Scratched camera windows have to be changed on site, from outside and by hand. The part wanted holds the window in a crawler's camera nose.

The nose is aluminium with an M22 x 0.75 outside thread, 7.5 mm long. Call its end face the datum. The glass, 18 x 2 mm, lies 1.2 mm behind that face, and an O-ring 15 x 1.5 on top of it must be pressed down level with the face. The camera needs a clear opening of at least 12 mm.

Behind, two screw heads stand on the wall, 14 mm either side of the axis and 5.7 mm across; their tops are 8 mm behind the datum. In front, the tracks reach 2 mm beyond the datum and should be the first thing to hit an obstacle.

Splashes and dust, air up to 60 °C. Sixty a year.

A screw cap does this without tools or loose screws. It is turned from aluminium 6061, 25 mm across, which leaves 1.5 mm of wall outside the thread.

Wet or dusty fingers can't be sure of freeing a smooth cap once it is tight on its seat. So this one has a straight knurl all round, 0.8 mm in pitch and 0.3 mm deep, cut before the thread is bored; 1.1 mm of wall then remains at the relief, where it is thinnest. The knurl runs the whole length, and its grooves end in chamfers of 0.4 mm, which keep burrs off the fingers.

The lip is 1 mm thick and bears on the nose's end face, so the O-ring is squeezed from 1.5 to 1.2 mm, 20%, however hard the cap is turned. It ends 1 mm ahead of the datum, still behind the tracks. The glass then lies 2.2 mm back from the front, out of reach of a flat wall.

The opening is 15.5 mm. It is wider than the camera asks, yet the lip still covers the middle of the O-ring's cord, at 16.5 mm.

The cap is 7.5 mm long in all and ends 6.5 mm behind the datum, 1.5 short of the screw heads that it would otherwise strike as it turns. The thread runs for 5 mm. A relief of 22.2 mm, 1.5 wide, lies between it and the lip, so the nose can reach its seat.

The part in CadQuery (millimetres):

```python
"""Camera bezel. z = 0 is the open back. It seats on the mount's nose, and stands 2.2 ahead of the window."""

import cadquery as cq

BREAK = 0.3
EYE_D = 22
BEZEL_D, BEZEL_L, BEZEL_LIP, BEZEL_BORE = 25, 7.5, 1, 15.5
BEZEL_RELIEF_D, BEZEL_RELIEF_W = 22.2, 1.5
KNURL_GROOVES, KNURL_H, KNURL_CHAMFER = 98, 0.3, 0.4  # 0.8 in pitch; the chamfers are deeper than the grooves, which run out in them


def section(*points):
    """Half section of a round piece, from (diameter, z) corners."""
    return cq.Workplane("XZ").polyline([(d / 2, z) for d, z in points]).close()


floor = BEZEL_L - BEZEL_LIP
bezel = cq.Workplane("XY").circle(BEZEL_D / 2).extrude(BEZEL_L).edges("%CIRCLE").chamfer(KNURL_CHAMFER)

# square bars on edge cut grooves of 90 degrees
grooves = (
    cq.Workplane("XY")
    .polarArray(BEZEL_D / 2, 0, 360, KNURL_GROOVES)
    .polygon(4, 2 * KNURL_H)
    .extrude(BEZEL_L)
)
bore = section(
    (0, 0), (EYE_D, 0), (EYE_D, floor - BEZEL_RELIEF_W), (BEZEL_RELIEF_D, floor - BEZEL_RELIEF_W), (BEZEL_RELIEF_D, floor), (BEZEL_BORE, floor),
    (BEZEL_BORE, BEZEL_L - BREAK), (BEZEL_BORE + 2 * BREAK, BEZEL_L), (0, BEZEL_L),
).revolve(360, (0, 0, 0), (0, 1, 0))

result = bezel.cut(grooves).cut(bore)
```
